Wire wound round a stator's teeth must not touch the iron at the stack's ends. Design the piece that prevents it; one goes on each end, so 16,000 a year.

The stack has a 41 mm bore and twelve teeth, 5.5 mm wide, with slot floors 39.5 mm from the axis. Paper liners, 0.25 mm thick, line the slots and stand 2.9 mm out of the stack. Each coil, of 0.7 mm wire laid under tension by a needle, covers its tooth from radius 23.5 to 38 mm, and builds up 2.0 mm thick at the inner end and 5.9 mm at the outer. A wedge then slides into each slot from the end, with a blade between the two coils, and stands 5 mm out of the stack.

Round it is an aluminium case with a bore of 87 mm in front and 88 mm behind, where a bracket's rim narrows it to 85 mm from 7.1 mm off the stack; inside turns a 40 mm rotor. In front, a steel plate lies 12.8 mm from the stack; behind, a steel sleeve 48 mm across lies 9.2 mm from it. Right behind the stack an M3 set screw reaches in through the case to 42 mm from the axis, and three leads, 9.2 mm wide side by side, pass out over one tooth between coil and case. Keep 3 mm of creepage from wire to iron. Class F winding, varnished afterwards.

The shape is all thin webs and fences and has to insulate, so it is injection-moulded in flame-retardant PBT with 30% glass. Class F allows the winding 155 °C, and such PBT is by itself rated for only some 130 to 140 °C, so it must be a grade that is listed in a class F insulation system. It draws straight off the stack, and one mould serves both ends.

A ring 3 mm thick repeats the slots' outline and slips over the liners' ends, which locate it. Together they keep the wire off the iron by the creepage asked for. Over each tooth the ring rises to a crown of 0.8 mm radius, so the tight wire bends without a sharp edge.

A guard 1.3 mm thick at the inner end of each tooth stands 0.8 mm above the coil there and keeps turns from sliding into the bore. Fences between the coils' outer corners and the case rise to 9.9 mm, inside the 12.8 mm available in front. Behind, they stand well outside the sleeve and 1.3 mm inside the bracket's rim; the ring, 82.6 mm across, clears the set screw by 0.7 mm, and the leads pass through the 11.8 mm between two fences. The ring's bore is 41.6 mm, just behind the iron. Each tooth is cored from the stack's side, which leaves 1.6 mm under the crown instead of a thick lump that would sink.

The model, in CadQuery:

```python
"""End insulator. It slips over the ends of the slot liners, which locate it and stand nearly as high as its 3 mm ring."""

import math
import cadquery as cq

SLOTS = 12
STATOR_BORE, TOOTH_W, SLOT_FLOOR, SLOT_NECK, SLOT_MOUTH, TIP_ANGLE, SLOT_R = 41, 5.5, 39.5, 22.8, 2.6, 55, 0.6
LINER_T = 0.25
LINER_PLAY = 0.02
END_T, END_D, CROWN_R, GUARD_T, FENCE_W = 3, 82.6, 0.8, 1.3, 9
COIL_FROM, COIL_TO, LANE_W = 23.5, 38, 2.4  # the lane between two coils passes a needle 1.7 wide, and then takes the wedge's blade
HALF_PITCH = math.radians(180 / SLOTS)


def slot_half(s):
    """Half the width of a slot between parallel teeth, s from the axis."""
    return s * math.tan(HALF_PITCH) - TOOTH_W / 2 / math.cos(HALF_PITCH)


def slot_points():
    """One slot about the x axis, from its mouth round to its mouth."""
    lip = SLOT_NECK - (slot_half(SLOT_NECK) - SLOT_MOUTH / 2) / math.tan(math.radians(TIP_ANGLE))
    side = [(STATOR_BORE / 2 - 2, SLOT_MOUTH / 2), (lip, SLOT_MOUTH / 2), (SLOT_NECK, slot_half(SLOT_NECK)), (SLOT_FLOOR, slot_half(SLOT_FLOOR))]
    return [(x, -y) for x, y in side] + side[::-1]


def around(body, start=0):
    """A copy of the body for every slot, turned about the axis."""
    shape = body.val()
    return cq.Workplane("XY").polarArray(0, start, 360, SLOTS).eachpoint(lambda loc: shape.moved(loc), True)


def toothed_ring(outer_d, bore_d):
    slot = (
        cq.Workplane("XY")
        .polyline(slot_points()).close()
        .extrude(END_T)
        .edges("|Z").filter(lambda e: e.Center().x > SLOT_NECK - 0.1)
        .fillet(SLOT_R)
    )
    ring = cq.Workplane("XY").circle(outer_d / 2).circle(bore_d / 2).extrude(END_T)
    return ring.cut(around(slot, 180 / SLOTS))


COIL_W = TOOTH_W + 2 * (LINER_PLAY + LINER_T)


def coil_build(x):
    """How thick a coil lies on its tooth, x from the axis: it fills the slot up to the needle's lane."""
    return x * math.tan(HALF_PITCH) - LANE_W / 2 / math.cos(HALF_PITCH) - COIL_W / 2


inner, outer = COIL_FROM - 0.2 - GUARD_T, SLOT_FLOOR + 0.1

# the wire bends over this rounded crown
crown = (
    cq.Workplane("XY", origin=(COIL_FROM - 0.6, 0, END_T - 0.1))
    .box(COIL_TO - COIL_FROM + 1, TOOTH_W, CROWN_R + 0.1, centered=(False, True, False))
    .edges("|X and >Z").fillet(CROWN_R)
)
# the guard that keeps the coil on its tooth
guard = (
    cq.Workplane("XY", origin=(0, 0, END_T))
    .center(inner + GUARD_T / 2, 0)
    .rect(GUARD_T, TOOTH_W)
    .extrude(CROWN_R + coil_build(COIL_FROM) + 0.8, taper=1)
)
tooth = crown.union(guard)

# fences between the coils' corners and the case
fence = (
    cq.Workplane("XY", origin=(0, 0, END_T))
    .center(outer + GUARD_T / 2, 0)
    .rect(GUARD_T, FENCE_W)
    .extrude(CROWN_R + coil_build(COIL_TO) + 0.2, taper=1)
)

# each tooth is cored from the stack's side
core = (
    cq.Workplane("XY")
    .center((COIL_FROM + COIL_TO) / 2, 0)
    .slot2D(COIL_TO - COIL_FROM, TOOTH_W - 3)
    .extrude(END_T + CROWN_R - 1.6, taper=1)
)

result = (
    toothed_ring(END_D, STATOR_BORE + 0.6)
    .union(around(tooth))
    .union(around(fence, 180 / SLOTS))
    .cut(around(core))
)
```
